At the end of a robot's wrist, a tool flange turns in a crossed roller bearing. The bearing's outer ring slides into the housing and nothing else holds it. Grease must stay in.

Heights are from the housing's end face, outward positive:
- the outer ring, 100 mm across, ends at -2;
- eight M4 threads on a 111 mm circle; the housing is 120 mm across;
- the flange has an 80 mm sealing land up to +14, where its 100 mm rim begins and turns;
- a bought lip seal, 80 × 92 × 7, runs on that land;
- a dot on the flange's rim shows the joint's zero, where it stands midway between two of the threads; it needs a second dot beside it that doesn't turn.

The ring must be clamped without play whatever the tolerances. The tilting moment reaches 180 N m. Screws are driven past the flange's rim, from the tool's side. One per robot, 2,000 robots a year.

One turned ring can both clamp the bearing and hold the seal. A 99.9 mm spigot reaches 2 mm into the housing and presses on the outer ring. The cap's flange then stands 0.3 mm clear of the housing, so the screws always load the bearing and never just the joint face.

At 180 N m the most loaded screw sees about 4 × 180 / (8 × 0.111) = 810 N, little for an M4. The cap's flange is 4.7 mm thick and made of C45 steel, turned from tube, because it has to bridge that gap without bending away.

The seal sits in a 92 mm bore, 7 mm deep, against an 86 mm lip. The nose round it is 102 mm across, which leaves the screw heads room outside it, where a key passes the flange's rim. It ends at +13, 1 mm short of that rim.

The lip seal stops grease only along the flange. Grease can also creep round the outer ring and out through the 0.3 mm gap, so the spigot goes in with a thin band of flange sealant next to the cap's flange, which fills the 0.05 mm round it.

The part in FreeCAD (millimetres):

```python
"""J6 cap. z points outward, and the housing's end face is at z = 58."""

import math
import FreeCAD as App
import Part
from FreeCAD import Vector

CLEAR = {3: 3.4, 4: 4.5, 5: 5.5, 6: 6.6, 8: 9, 10: 11, 12: 13.5, 16: 18}
LEAD_IN = 0.5


def zero_mark(x, y, z):
    """One of two witness dots that line up across a joint at its zero"""
    r, depth = 3 / 2, 1.5
    tip = r / math.tan(math.radians(140 / 2))
    dot = Part.makeCylinder(r, depth + 1, Vector(x, y, z - depth))
    return dot.fuse(Part.makeCone(0, r, tip, Vector(x, y, z - depth - tip)))


def polar(r, angle):
    return r * math.cos(math.radians(angle)), r * math.sin(math.radians(angle))


def ring(circle, count):
    return [polar(circle / 2, 180 / count + 360 * k / count) for k in range(count)]


CLAMP_GAP = 0.3
J6_BEARING = (70, 100, 13)
BARREL_END = 58
J6_CAP_TAPS = ring(111, 8)

start = 56
outside = [(J6_BEARING[1] - 0.08, BARREL_END + CLAMP_GAP), (120, 63), (102, 71)]
inside = [(92, 61), (86, 64), (92, 71)]


def spun(points):
    """Points (radius, height) revolved about z."""
    corners = [Vector(r, 0, z) for r, z in points]
    face = Part.Face(Part.makePolygon(corners + corners[:1]))
    return face.revolve(Vector(0, 0, 0), Vector(0, 0, 1), 360)


def flank(start, steps, edge, side):
    """The (radius, height) points of an outside (side 1) or a bore (side -1), with every standing corner chamfered."""
    points, low = [], start
    for k, (d, high) in enumerate(steps):
        r = d / 2
        if k == 0 or side * (d - steps[k - 1][0]) > 2 * edge:
            points += [(r - side * edge, low), (r, low + edge)]
        else:
            points += [(r, low)]
        if k == len(steps) - 1 or side * (d - steps[k + 1][0]) > 2 * edge:
            points += [(r, high - edge), (r - side * edge, high)]
        else:
            points += [(r, high)]
        low = high
    return points


piece = spun(flank(start, outside, LEAD_IN, 1) + flank(start, inside, LEAD_IN, -1)[::-1])

cuts = [Part.makeCylinder(CLEAR[4] / 2, 5 + 2, Vector(x, y, 63 - 5 - 1)) for x, y in J6_CAP_TAPS]
cuts.append(zero_mark(0, 55.5, 63))

result = piece.cut(cuts).removeSplitter()
Part.show(result)
```
